This is the central frame of a micro servo. Datum: centre of its lower rim, x towards the output end, z up, in mm.

- Motor, from below: axis x −5.6; can 10 across, with 8 mm flats facing ±x; front face z 9.8; front bush 3.5 diameter.
- Potentiometer, from above: axis x 5.3; body 8.8 diameter, seated at z 8; terminal block 1.4 × 4.4 at x 2.4, reaching 1 lower; shaft end 2 diameter, 0.55 lower.
- Gear pin: 1.2 diameter, x −0.4, foot at z 9.25. The first gear's underside runs at z 11.2.
- Top cover at z 11: six-sided holes, 1.7 across flats and 0.8 deep, at (±9.75, ±4.5); 1 mm screws pass through.
- Board: 10.4 × 9.9 × 0.8, output-end corners cut by 3.1, centred at x 5, underside z 0.6.
- Bottom cover at z 0: two lips along the board's sides, 0.6 thick, 0.6 high and 10 across their outer faces, reach up into the case and carry the board.
- Three 1.1 mm cores leave side by side through the output end at z 0.
- The body passes a 23 × 13 opening.
- Side loads: 11 N at the pin, 15 N at the potentiometer.
- Nothing may drop out when inverted.
- 1,000,000 a year.

One moulding has to hold motor, pin and potentiometer, because their spacing sets the gear centres. I mould it in ABS, parted at the lower rim, with 0.5° of draft.

The motor pocket is 0.14 mm clear per side at its mouth. Six crush ribs grip the can by 0.1 mm on its width, and a 3.53 mm hole in the 1.2 mm deck centres the bush. The potentiometer's well is 8.9 mm across, with three ribs standing in to 8.6 mm. Both parts therefore stay put upside down.

The pin stands 1.9 mm deep in a 1.22 mm hole. Its boss rises 0.15 mm above the deck and leaves 0.05 mm under the first gear.

Hollow 1.8 mm spigots crush into the cover's 1.7 mm holes. The screw holes widen from 1.1 mm at mid-height towards both ends, so two core pins can meet there. Ledges and small ribs hold the board, and a half-slot at the rim takes the lead.

The model, in CadQuery:

```python
"""Middle case. Origin: the middle of its lower rim. SEAM, DECK and the names that end in _Z count from the servo's base, 5 below it."""

from math import radians, tan
import cadquery as cq

CASE_L, CASE_W, CORNER_R = 22.7, 12.2, 0.4
SEAM = 5
DECK = 16
DRAFT = 0.5
LEAN = tan(radians(DRAFT))
STACK_PLAY = 0.05
PIN_PLAY = 0.02
CRUSH, LIGHT_CRUSH, RIB_R, RIB_RAMP = 0.2, 0.1, 0.5, 0.5  # grip of crush ribs on a diameter; their radius and their tapered end
LEAD_IN, SMALL_LEAD_IN, EDGE_BREAK = 0.3, 0.2, 0.1  # the small ones are for thin walls
OUTPUT_X, PIN_X = 5.3, -0.4
MOTOR_X = -5.6
WHEEL_Z = [16.2, 17.1, 18.3, 20.5]  # undersides of the four wheels
PIN_D = 1.2
PIN_Z = 14.25
PIN_BOSS_D = 2.4
WALL = 1
SIDE_WALL = 1.05
DECK_T = 1.2
PARTITION_T = 1.1
INNER_R = 0.25
ROOM_L, ROOM_W = CASE_L - 2 * SIDE_WALL, CASE_W - 2 * WALL
SCREW_X = 9.75
SCREW_Y = 4.5
SCREW_HOLE_D = 1.1
SCREW_LAND_D = 1.9
SPIGOT_D, SPIGOT_H = 1.8, 0.7
GUSSET = 3.1  # fills the two corners of the board's room round the screws
LIP_H = 0.6
LEDGE_X, LEDGE_L, LEDGE_W = (2.5, 6), 1, 0.65
CORING_X, CORING_Y, CORING_D = 0.6, 4, 1.6
SCREWS = [(sx * SCREW_X, sy * SCREW_Y) for sx in (-1, 1) for sy in (-1, 1)]
MOTOR_D = 10
MOTOR_FLATS = 8
MOTOR_PLAY = 0.14
MOTOR_Z = DECK - DECK_T
MOTOR_RIB_Y, MOTOR_RIB_L = 2, 4  # six crush ribs hold the can in its pocket
BUSH_D = 3.5
BUSH_PLAY = 0.03
PARTITION_X = MOTOR_X + MOTOR_FLATS / 2 + MOTOR_PLAY + PARTITION_T
POT_D = 8.8
POT_Z = 13
WELL_PLAY = 0.1  # three crush ribs hold the body in its well
POT_RIVET_ROOM = 2.3
KEY_X, KEY_L, KEY_W, KEY_PLAY = -2.9, 1.4, 4.4, 0.1  # the terminal block keys the body in its seat
BOARD_W = 9.9
BOARD_T = 0.8
BOARD_PLAY = 0.2
BOARD_Z = SEAM + LIP_H
EXIT_W, EXIT_H = 3.6, 0.9  # the notch at the lower seam squeezes the cores by 18%, which takes the pull off their joints


def level(z, x=0):
    """A horizontal workplane at height z, with its origin on the axis at x."""
    return cq.Workplane("XY", origin=(x, 0, z))


def turned(points):
    """A solid of revolution about the z axis, from the (radius, z) points of its half section."""
    return cq.Workplane("XZ").polyline(points).close().revolve(360, (0, 0, 0), (0, 1, 0))


def lead_in(diameter, size, facing):
    """The cone that chamfers the mouth of a hole at z = 0; facing is 1 if the mouth looks up, -1 if down."""
    end = -2 * facing * size
    return turned([(0, 0), (diameter / 2 + size, 0), (diameter / 2 - size, end), (0, end)])


def crush_rib(length):
    """A round rib that hangs from z = 0 and tapers at its lower end. It is mostly sunk in a wall."""
    return turned([(0, 0), (RIB_R, 0), (RIB_R, RIB_RAMP - length), (RIB_R - LEAD_IN, -length), (0, -length)])


def flatted(diameter, flats, height, taper):
    """A tapered prism on the motor's section: round, with two flats that face along x."""
    flat_sides = level(0, MOTOR_X).rect(flats, 2 * diameter).extrude(height, taper=taper)
    return level(0, MOTOR_X).circle(diameter / 2).extrude(height, taper=taper).intersect(flat_sides)


def gusseted(x_from, length, width, gusset):
    """The outline of the board or of its room: a rectangle whose two corners at the output end are cut off."""
    x_to, y = x_from + length, width / 2
    return (
        cq.Workplane("XY")
        .polyline([(x_from, -y), (x_to - gusset, -y), (x_to, gusset - y), (x_to, y - gusset), (x_to - gusset, y), (x_from, y)])
        .close()
    )


deck, seat = DECK - SEAM, POT_Z - SEAM
case = (
    cq.Workplane("XY")
    .sketch()
    .rect(CASE_L, CASE_W)
    .vertices()
    .fillet(CORNER_R)
    .finalize()
    .extrude(deck, taper=DRAFT)
)
# hollow spigots, onto which the top cover is pressed
case = (
    case.union(level(deck).pushPoints(SCREWS).circle(SPIGOT_D / 2).extrude(SPIGOT_H))
    .edges(">Z")
    .chamfer(EDGE_BREAK)
)

# motor pocket; crush ribs grip the can on its flats and its round sides, and the bush centres the shaft
pocket_d, pocket_flats = MOTOR_D + 2 * MOTOR_PLAY, MOTOR_FLATS + 2 * MOTOR_PLAY
pocket = flatted(pocket_d, pocket_flats, MOTOR_Z - SEAM, DRAFT).faces(">Z").edges().fillet(INNER_R)
motor_top = level(MOTOR_Z - SEAM, MOTOR_X)
motor_rib = crush_rib(MOTOR_RIB_L)
flat_rib_x = MOTOR_FLATS - LIGHT_CRUSH + 2 * RIB_R
round_rib_y = (MOTOR_D - LIGHT_CRUSH) / 2 + RIB_R
case = (
    case.cut(pocket)
    .cut(flatted(pocket_d + 2 * LEAD_IN, pocket_flats + 2 * LEAD_IN, 2 * LEAD_IN, 45))
    .cut(level(MOTOR_Z - SEAM, MOTOR_X).circle((BUSH_D + BUSH_PLAY) / 2).extrude(DECK_T))
    .cut(lead_in(BUSH_D + BUSH_PLAY, SMALL_LEAD_IN, -1).translate((MOTOR_X, 0, MOTOR_Z - SEAM)))
    .union(motor_top.rarray(flat_rib_x, 2 * MOTOR_RIB_Y, 2, 2).eachpoint(motor_rib))
    .union(motor_top.pushPoints([(0, -round_rib_y), (0, round_rib_y)]).eachpoint(motor_rib))
)

# screw holes, drafted from their middle both ways; the pocket's lead-in spares a land round them
half = (deck + SPIGOT_H) / 2
screw_end_r = SCREW_HOLE_D / 2 + half * LEAN
screw_hole = turned([(0, 0), (screw_end_r, 0), (SCREW_HOLE_D / 2, half), (screw_end_r, 2 * half), (0, 2 * half)])
case = (
    case.union(level(0).pushPoints(SCREWS).circle(SCREW_LAND_D / 2).extrude(LEAD_IN))
    .cut(level(0).pushPoints(SCREWS).eachpoint(lead_in(2 * screw_end_r, EDGE_BREAK, -1)))
    .cut(level(0).pushPoints(SCREWS).eachpoint(screw_hole))
)

# room of the board, with four ledges for it, and under each a crush rib that grips its edge
room = (PARTITION_X, ROOM_L / 2 - PARTITION_X, ROOM_W, GUSSET)
board_rib_y = (BOARD_W - LIGHT_CRUSH) / 2 + RIB_R
board_ribs = (
    level(LIP_H + BOARD_T + BOARD_PLAY)
    .pushPoints([(x, side * board_rib_y) for x in LEDGE_X for side in (-1, 1)])
    .eachpoint(crush_rib(BOARD_T + BOARD_PLAY + RIB_RAMP / 2))
)
ledge = (
    cq.Workplane("XY")
    .rect(LEDGE_L, 2 * LEDGE_W)
    .extrude(POT_Z - WALL - BOARD_Z - BOARD_T - BOARD_PLAY, taper=DRAFT)
    .rotate((0, 0, 0), (1, 0, 0), 180)
)
ledges = (
    level(seat - WALL)
    .pushPoints([(x, side * ROOM_W / 2) for x in LEDGE_X for side in (-1, 1)])
    .eachpoint(ledge)
)
coring = (
    level(seat - WALL)
    .pushPoints([(CORING_X, CORING_Y), (CORING_X, -CORING_Y)])
    .circle(CORING_D / 2)
    .extrude(deck - seat, taper=DRAFT)
)
case = (
    case.cut(gusseted(*room).extrude(seat - WALL, taper=DRAFT))
    .cut(gusseted(*room).offset2D(SMALL_LEAD_IN, "intersection").extrude(2 * SMALL_LEAD_IN, taper=45))
    .union(board_ribs)
    .union(ledges)
    .cut(coring)
)

# well of the potentiometer, with its crush ribs and the openings for its terminal block and its shaft's end
well_ribs = (
    level(seat, OUTPUT_X)
    .polarArray((POT_D - CRUSH) / 2 + RIB_R, 0, 360, 3)
    .circle(RIB_R)
    .extrude(deck - seat)
)
well = level(seat, OUTPUT_X).circle((POT_D + WELL_PLAY) / 2).extrude(deck - seat).cut(well_ribs)
case = (
    case.cut(well)
    .cut(lead_in(POT_D - CRUSH, LEAD_IN, 1).translate((OUTPUT_X, 0, deck)))
    .cut(level(seat - WALL, OUTPUT_X).circle(POT_RIVET_ROOM / 2).extrude(WALL))
    .cut(level(seat - WALL, OUTPUT_X + KEY_X).rect(KEY_L + KEY_PLAY, KEY_W + KEY_PLAY).extrude(WALL))
)

# boss of the gear pin, on which gear 1 runs
boss = WHEEL_Z[0] - STACK_PLAY
case = (
    case.union(level(deck - LEAD_IN, PIN_X).circle(PIN_BOSS_D / 2).extrude(boss - DECK + LEAD_IN))
    .cut(level(PIN_Z - SEAM, PIN_X).circle((PIN_D + PIN_PLAY) / 2).extrude(boss - PIN_Z))
    .cut(lead_in(PIN_D + PIN_PLAY, LEAD_IN, 1).translate((PIN_X, 0, boss - SEAM)))
)

# upper half of the lead's exit
case = case.cut(cq.Workplane("YZ", origin=(CASE_L / 2, 0, 0)).slot2D(EXIT_W, EXIT_H).extrude(-2 * WALL))

result = case
```
